Some oil vapour follows the gas into a diffusion pump's foreline. This small baffle must catch it and let it run back, without choking the line.

It lies across the end of a 20 × 1.5 mm stainless tube, in a socket 20.3 mm wide. Between tube end and socket floor there is 1 mm. The passage on both sides is 17 mm wide. One baffle lies flat on top of an upright tube, the other stands in a level one, and nobody will control how either is turned. It sees vacuum and silicone oil vapour and carries no load, but it must not come loose. Two go into each pump, so 800 a year.

Vapour travelling down the middle of the pipe should hit metal, while the wall stays open for draining. So there is a 10 mm target in the centre, three spokes 1.5 mm wide, and a rim exactly as wide as the tube wall, from 17 to 20 mm.

The windows reach the full 17 mm bore. Oil can therefore run along the wall in any position, except at the narrow spokes. They leave 133 mm² open out of 227 mm². A 14 mm target would catch more but leave only 66 mm².

It is a flat blank, laser cut from 1 mm 304 sheet, which fills the gap in the socket. The rim lies on the tube's end, where it can be tacked by welding.

CAD program (FreeCAD, mm):

```python
"""Foreline baffle. Oil vapour strikes its middle; along the tube's wall it is open, so the oil drains back however it is turned"""

import math

import FreeCAD as App
import Part
from FreeCAD import Vector

THIN = 1
PIPE_D = 20
PIPE_WALL = 1.5
TARGET_D, TARGET_SPOKE = 10, 1.5  # foreline baffles
PIPE_BORE = PIPE_D - 2 * PIPE_WALL
SPOKES = 3


def windows(d, hub, spoke):
    """The openings between a baffle's spokes."""

    def at(r, side):
        # corner where a spoke's flank meets radius r
        a = side * (math.pi / SPOKES - math.asin(spoke / 2 / r))
        return Vector(r * math.cos(a), r * math.sin(a), 0)

    ro, ri = d / 2, hub / 2
    window = Part.Face(Part.Wire([
        Part.Arc(at(ro, -1), Vector(ro, 0, 0), at(ro, 1)).toShape(),
        Part.LineSegment(at(ro, 1), at(ri, 1)).toShape(),
        Part.Arc(at(ri, 1), Vector(ri, 0, 0), at(ri, -1)).toShape(),
        Part.LineSegment(at(ri, -1), at(ro, -1)).toShape(),
    ]))
    # the first spoke points along -x
    return [
        window.rotated(Vector(0, 0, 0), Vector(0, 0, 1), 180 + (i + 0.5) * 360 / SPOKES)
        for i in range(SPOKES)
    ]


result = Part.makeCylinder(PIPE_D / 2, THIN)
for window in windows(PIPE_BORE, TARGET_D, TARGET_SPOKE):
    result = result.cut(window.extrude(Vector(0, 0, THIN)))

Part.show(result)
```
